Please draw the seat for an encoder's glass code disc. The disc is 39 mm across and 1 mm thick, with a 13 mm bore and its tracks at 17.5 mm radius. It will be nudged until it runs true under a camera and then bonded, so leave it 0.25 mm of room all round.

All heights are from the rear face of the bearing's inner ring, on which your part stands. The shaft is 7.98 mm and reaches up to 6 mm. The disc's underside must lie at 1.8 mm, within 0.02 mm, because a fixed sensor sits only 0.5 mm below it. The bearing's outer ring and its housing end level with zero, and do not turn. The sensor's board begins 12.5 mm from the axis, and another board hangs at 9.8 mm. It spins at 3000 rpm with no load to speak of. 10,000 a year.

The disc wobbles if its seat is not square to the bore, so both are cut in one chucking. That makes it a turned part, and stainless steel 303 gives a clean face without plating.

It stands on a ring 10.4 mm across and 0.6 mm high, which touches only the bearing's inner ring and keeps the wider flange clear of the fixed outer one. The flange is 20 mm across, so it supports the glass over 3.5 mm outside the disc's bore and still ends 2.5 mm short of the sensor's board. Its top face lies at 1.8 mm, held to 0.02 mm.

Above it a spigot of 12.5 mm leaves the 0.25 mm all round for centring the disc. It runs on to 6 mm, flush with the shaft's end and 3.8 mm below the upper board. The 8 mm bore, to H7, thus grips the shaft over 6 mm, with a thin film of adhesive to hold it.

The model, in FreeCAD:

```python
"""Disc hub."""

import FreeCAD as App
import Part
from FreeCAD import Vector

ENCODER_BEARING = (8, 16, 5)
DISC_BORE = 13
DISC_HUB_D = 20
DISC_HUB_L = 6
DISC_SEAT = 1.8
INNER_SHOULDER_D = 10.4
CENTRING = 0.25


def section(corners):
    """A half section through the axis, from (radius, z)."""
    points = [Vector(r, 0, z) for r, z in corners]
    return Part.Face(Part.makePolygon(points + points[:1]))


DISC_HUB_BORE = ENCODER_BEARING[0]
DISC_HUB = [(INNER_SHOULDER_D / 2, 0), (INNER_SHOULDER_D / 2, 0.6), (DISC_HUB_D / 2, 0.6), (DISC_HUB_D / 2, DISC_SEAT), (DISC_BORE / 2 - CENTRING, DISC_SEAT),
            (DISC_BORE / 2 - CENTRING, DISC_HUB_L - 0.3), (DISC_BORE / 2 - CENTRING - 0.3, DISC_HUB_L)]

hub = section([(DISC_HUB_BORE / 2, 0), *DISC_HUB, (DISC_HUB_BORE / 2, DISC_HUB_L)]).revolve(Vector(0, 0, 0), Vector(0, 0, 1), 360)

result = hub
Part.show(result)
```
